Design the front half of a pipette's handle, 3,000 a year, pushed down with 102 N to seat twelve tips and wiped with 70% ethanol. In millimetres from centreline/foot, it meets the rear half in a flat joint 161 high, 34 wide at the foot and 48 near the top, with fixing points at ±16.5/148, ±13.5/85.5 and, through a 2 mm chassis web, ±8.1/26.5; others hold a fascia in front at ±12.5/72.5 and 130.5, and a board 6.8 ahead of the joint at ±15.5/101.5 and 139.5. Five key plungers under 2.5 thick (0/105.8, ±8/116.7, ±8/123.9), a display tail at 149.5 and a 5 square ejector stem travelling from 86 to 79.6 pass through the face, an 11.4 x 9.2 charging port through the left flank at 131.5, 3.9 ahead, and the chassis's 25 neck, flanged to 30.4 at 1.4, through the foot; a push bar slides inside, its face 14.6 ahead of the joint. The board's 3.5 thick switch buttons end 16.3 ahead, inside the plungers' holes. A 20 square motor stands on the centreline from 51.1 to 79.1. The port's cover seats in a rebate from 124.7 to 141.5, which reaches 9.6 ahead of the joint and in to 21.9 from the centreline; its 1.5 tether slides through the flank at 139.5, 0.9 ahead. The keys' 1.5 pin lies upright in seats behind the fascia from 111.8 to 129.8, its back 19.05 ahead, and this half keeps it there.

This half carries the fascia and the board, so I mould it in PC with its bosses in one piece. The wall is 1.4 mm, and up to 1.6 mm where the fuller sections turn their corners.

The fascia's screws go in from inside, through the 1.4 mm floors of cups, so no head shows on the front. The lowest pair of joint bosses stops 1 mm short of the joint, which leaves room for half of the chassis web.

The stem needs 5 + 6.4 = 11.4 mm of height, and its slot is about 11.9 mm high and 5.7 wide. Two thin ribs stand 0.2 mm in front of the push bar and keep it from bowing forward. Their 0.6° of draft makes them grow from 1.2 mm at the free edge to 1.23 mm at the wall. Drafted the other way, they would be about 0.03 mm thinner at the wall, an undercut in the mould.

At the foot, half of a 25.4 mm hole leaves the end wall 2.5 mm under the chassis flange, so the chassis cannot be pulled out. A rebate 0.9 mm deep along the joint takes a tongue of the rear half. Ethanol on PC under screw stress is still to be tested.

The model, in CadQuery:

```python
"""Front shell. Its foot is at z = 114.5, so take 114.5 off z for heights from the foot; the joint is y = 0 and the front looks to -y."""

from math import cos, pi, radians, sin, tan
import cadquery as cq

SIDES = (-1, 1)
WALL, DRAFT, RIB_DRAFT, PLAY = 1.4, 1, 0.6, 0.2
LAP = 0.8
PILOT, CLEAR, SPOT, BOSS, CUP = 1.8, 2.5, 4.6, 4.6, 7.6  # holes and bosses for 2.2 mm tapping screws
SHELL_Z, SHELL_TOP, ROOF_R, SHOULDER_R = 114.5, 275.5, 43, 4
HANDLE = [(112, 17.1, 17.1, 2), (145, 18.6, 17.5, 2.3), (178, 20.8, 17.5, 2.7), (211, 23, 17.5, 3), (244, 24, 17.5, 3.2), (277, 22.8, 17.5, 3.2)]
TOP_SCREW = (16.5, 262.5)
GRIP_SCREW = (13.5, 200)
MID_SCREW = (8.1, 141)
CRADLE_Z = 179
PORT_Y, PORT_Z, PORT_H, PORT_D = -3.9, 246, 11.4, 9.2  # centred on the socket; takes a micro USB overmould of 10.6 x 8.5
PORT_SEAT_X, PORT_WALL, COVER_Y, COVER_Z = -21.9, 1.2, (-9.6, 1.8), (239.2, 256)
TETHER_Y = -0.9
TETHER_Z = 254
FASCIA_SCREWS, FASCIA_SEAT_Y = ((12.5, 187), (12.5, 245)), -10.5
SCREEN_Z = 259.5
TAIL_Z = 264
ROCKER_KEY_Z = (231.2, 238.4)
RUN_KEY_Z = 220.3
KEY_PIN_D = 1.5
KEY_PIN_L = 18
KEY_PIN_Y = -19.8
KEY_PIN_Z = 226.3
BOARD_Y = -6.8
BOARD_SCREWS = [(s * 15.5, z) for s in SIDES for z in (216, 254)]
SWITCH_X = 8
SWITCHES = [(s * SWITCH_X, z) for z in ROCKER_KEY_Z for s in SIDES] + [(0, RUN_KEY_Z)]
RELIEF_D = 25
SHELF_Z = 131.5
MOTOR_W = 20
PUSH, STEM_W, STEM_Z = 6.4, 5, 200.5
PUSH_BAR_W = 10.4
PUSH_BAR_T = 2.8
PUSH_BAR_Y = -11.8
PUSH_BAR_TOP = 205


def lean(length, angle=RIB_DRAFT):
    return abs(length) * tan(radians(angle))


def pair(*places):
    return [(s * x, z) for x, z in places for s in SIDES]


def rib(width, z0, z1, y0, y1, x=0, draft=RIB_DRAFT):
    """A drafted block along y that has its sizes at y0."""
    slope = 2 * lean(y0 - y1, draft)
    return (
        cq.Workplane("XZ", origin=(x, y0, (z0 + z1) / 2))
        .rect(width, z1 - z0)
        .workplane(offset=y0 - y1)
        .rect(width - slope, z1 - z0 - slope)
        .loft(ruled=True)
    )


def pegs(places, d, tip, root, draft=RIB_DRAFT):
    """Drafted bosses or holes along y at each (x, z), d across at the tip."""
    cones = [
        cq.Solid.makeCone(
            d / 2, d / 2 + lean(root - tip, draft), abs(root - tip), cq.Vector(x, tip, z), cq.Vector(0, root - tip, 0)
        )
        for x, z in places
    ]
    return cq.Workplane(obj=cq.Compound.makeCompound(cones))


def half_section(z, half, depth, n):
    """The front half of a superellipse, leaning in from the parting plane."""
    points = []
    for k in range(13):
        c, s = cos(k * pi / 12), abs(sin(k * pi / 12))
        r = (abs(c) ** n + s ** n) ** (-1 / n)
        points.append(cq.Vector(r * c * (half - lean(depth * r * s, DRAFT)), -depth * r * s, z))
    ways = [cq.Vector(-lean(1, DRAFT), s, 0) * (depth * pi / 12) for s in SIDES]
    curve = cq.Edge.makeSpline(points, tangents=ways, parameters=[float(k) for k in range(13)], scale=False)
    return cq.Wire.assembleEdges([curve, cq.Edge.makeLine(points[-1], points[0])])


def handle_body(inset=0):
    sections = [half_section(z, half - inset, depth - inset, n) for z, half, depth, n in HANDLE]
    outline = (
        cq.Workplane("XZ", origin=(0, 0, SHELL_TOP - ROOF_R))
        .circle(ROOF_R - inset)
        .extrude(25, taper=RIB_DRAFT)
        .union(rib(2 * ROOF_R - 10, SHELL_Z + inset, SHELL_TOP - ROOF_R, 0, -25))
    )
    return (
        cq.Workplane(obj=cq.Solid.makeLoft(sections))
        .intersect(outline)
        .edges()
        .filter(lambda e: e.BoundingBox().zmin > SCREEN_Z and e.BoundingBox().ymin < -1)
        .fillet(SHOULDER_R - inset)
    )


def seam(outer, inner, depth):
    """The band between two insets of the handle's outline, from the parting plane to the depth."""
    big, small = (handle_body(inset).faces(">Y").wires().val() for inset in (outer, inner))
    return cq.Workplane(obj=cq.Solid.extrudeLinear(big, [small], cq.Vector(0, -depth, 0)))


def port_pad(end):
    return rib(6, COVER_Z[0] - PORT_WALL, COVER_Z[1] + PORT_WALL, 0, end, x=PORT_SEAT_X + PORT_WALL - 3, draft=-RIB_DRAFT)


def port_notch(side):
    """One shell's share of the charging port, and of the rebate in which its cover seats."""
    rebate = rib(6, *COVER_Z, 0, COVER_Y[side > 0], x=PORT_SEAT_X - 3)
    return rebate.union(rib(4, PORT_Z - PORT_H / 2, PORT_Z + PORT_H / 2, 0, PORT_Y + side * PORT_D / 2, x=PORT_SEAT_X))


ribs = port_pad(-20)
for s in SIDES:
    ribs = ribs.union(
        rib(18, CRADLE_Z, CRADLE_Z + 1.1, 0, -20, x=s * (MOTOR_W / 2 + PLAY + 9.2), draft=-RIB_DRAFT)  # beside the motor
    ).union(
        rib(1.2, SHELF_Z, PUSH_BAR_TOP, PUSH_BAR_Y - PUSH_BAR_T - PLAY, -18, x=s * (PUSH_BAR_W / 2 - 1), draft=-RIB_DRAFT)  # runners for the push bar
    )
ribs = (
    ribs.union(pegs(pair(TOP_SCREW, GRIP_SCREW), BOSS, 0, -20))
    .union(pegs(pair(MID_SCREW), BOSS, -1, -20))
    .union(pegs(BOARD_SCREWS, BOSS, BOARD_Y, -20))
    .union(pegs(pair(*FASCIA_SCREWS), CUP, FASCIA_SEAT_Y, -20))
)

relief = cq.Workplane("XY", origin=(0, 0, SHELL_Z - 1)).circle(RELIEF_D / 2 + PLAY).extrude(WALL + 1.5)

shell = (
    handle_body()
    .cut(handle_body(WALL).cut(ribs))
    .cut(relief)
    .cut(seam(WALL / 2 - 0.05, WALL + PLAY, LAP + 0.1))  # rebate for the rear shell's tongue
    .cut(pegs(pair(TOP_SCREW, GRIP_SCREW), PILOT - 0.1, -11.5, 0))
    .cut(pegs(pair(MID_SCREW), PILOT - 0.1, -14, -1))
    .cut(pegs(BOARD_SCREWS, PILOT, -13, BOARD_Y))
    .cut(pegs(pair(*FASCIA_SCREWS), BOSS + 3 * PLAY, FASCIA_SEAT_Y - WALL, -20))
    .cut(pegs(pair(*FASCIA_SCREWS), CLEAR, FASCIA_SEAT_Y - WALL, FASCIA_SEAT_Y))
    .cut(pegs(SWITCHES, SPOT, -13, -20))
    .union(pegs([(0, KEY_PIN_Z + 0.4), (0, KEY_PIN_Z + KEY_PIN_L - 0.8)], 1.4, KEY_PIN_Y + KEY_PIN_D / 2, -17))  # keep the key pin in its seats
    .cut(rib(STEM_W + 3 * PLAY, STEM_Z - STEM_W / 2 - PUSH - PLAY, STEM_Z + STEM_W / 2 + PLAY, -14, -20, draft=-DRAFT))
    .cut(rib(10, TAIL_Z - 2, TAIL_Z + 2, -14, -20, draft=-DRAFT))  # for the display's tail
    .cut(port_notch(-1))
    .cut(rib(4, TETHER_Z + TETHER_Y, TETHER_Z - TETHER_Y, 0, 2 * TETHER_Y, x=PORT_SEAT_X))  # the cover's tether slides here
)

result = shell
```
